A locking gas spring holds a roof door open on a lake platform, and each of its ends needs an anchor on a flat aluminium surface, one on the door and one on the door's frame. The M10 pin's axis lies 35 mm off that surface, and the spring's eye sits on the pin to one side, its centre 23 mm from the anchor's near face. With the door locked open in a 25 m/s gale the spring pulls or pushes with 0.6 kN, square to the pin and 20 to 40° off the surface. It works in damp air; 120 are needed a year.

The force acts beside the anchor, so it both twists and bends the plate, and that sets the thickness. At 8 mm the lever is 23 + 4 = 27 mm, so 600 N × 27 mm = 16 N m. Just below the hole the plate is about 42 mm wide, and sees about 20 MPa of shear if all of this twists it, or 36 MPa if all of it bends it. A 4 mm plate would see about 3.5 times as much, too much near a weld.

The head has an 18 mm radius round a 10.5 mm hole. From there the sides flare by 20° to a foot 64 mm wide, which gives a long weld and keeps bending in the plate's own plane to about 4 MPa at the foot.

Aluminium 5052-H32 welds to the door and frame. The flat outline with its hole is one laser cut.

CAD program (build123d, mm):

```python
"""Door lug."""

from functools import cache
from math import cos, radians, sin, tan
from build123d import *

DOOR_LUG_H = 35
DOOR_PIN_HOLE = 10.5
LUG_T = 8
SPRING_LUG_R = 18
SPRING_LUG_FLARE = 20


def polar(r, angle):
    return Vector(r * cos(radians(angle)), r * sin(radians(angle)))


def pad_eye(height, radius, hole, thickness, flare=0):
    """A plate about its hole, with a round head; its foot lies so far toward -Y."""
    shoulder = polar(radius, flare)
    foot = shoulder.X + (height + shoulder.Y) * tan(radians(flare))
    with BuildPart() as eye:
        with BuildSketch():
            with BuildLine():
                head = CenterArc((0, 0), radius, flare, 180 - 2 * flare)
                Polyline(head @ 1, (-foot, -height), (foot, -height), head @ 0)
            make_face()
            Circle(hole / 2, mode=Mode.SUBTRACT)
        extrude(amount=thickness / 2, both=True)
    return eye.part


@cache
def make_door_lug():
    """About a pin of the door's gas spring; one hangs under the door and one under its frame."""
    return pad_eye(DOOR_LUG_H, SPRING_LUG_R, DOOR_PIN_HOLE, LUG_T, SPRING_LUG_FLARE)


result = make_door_lug()
```
